Two insulated leads, each 1.6 mm across and 4.6 mm apart, run from a lamp's battery room to its LED board through a slot in the cast aluminium floor. They must not chafe on the metal. Measured at the floor's front face, the slot is 10 by 5 mm with 2 mm corners; it narrows toward the back by 3 degrees a side through the 3 mm floor. The LED board lies flat on the front face and covers the slot, so nothing may stand proud there. The floor gets warm, and both sides are inside the lamp's seals. Fitted by hand, 20,000 a year.

Silicone stands the warmth and is soft enough to push in by thumb. The slot already tapers, so the grommet is a plain tapered plug: 10.5 by 5.5 mm at the wide face, 3 mm thick, with the same 3 degrees a side. It is 0.25 mm oversize all round and grips as it goes in. It needs no lip or groove, because the LED board covers the wide face and keeps it from backing out.

Two 1.6 mm holes at 4.6 mm pitch fit the leads, with 3 mm of rubber between them and nearly 1.8 mm outside them at the thinnest. The part is compression moulded and parted at its wide face, so it pulls straight out of the cavity.

CAD program (OpenSCAD, mm):

```openscad
// Lead grommet. A tapered plug for the slot in the housing's floor; the LED board keeps it in.

$fn = 96;

CAST_DRAFT = 1.5;
FLOOR_T = 3;
LEAD_PITCH = 4.6;
LEAD_D = 1.6;
LEAD_SLOT = [10, 5];

CORNER_R = 2.25;
eps = 0.01;

module plug() {
    size = LEAD_SLOT + [0.5, 0.5];
    inset = FLOOR_T * tan(2 * CAST_DRAFT);

    hull()
        for (x = [-1, 1], y = [-1, 1])
            translate([x * (size[0] / 2 - CORNER_R), y * (size[1] / 2 - CORNER_R), -FLOOR_T])
                cylinder(h = FLOOR_T, r1 = CORNER_R - inset, r2 = CORNER_R);
}

module grommet() {
    difference() {
        plug();
        for (x = [-1, 1])
            translate([x * LEAD_PITCH / 2, 0, -FLOOR_T - eps])
                cylinder(h = FLOOR_T + 2 * eps, d = LEAD_D);
    }
}

grommet();
```
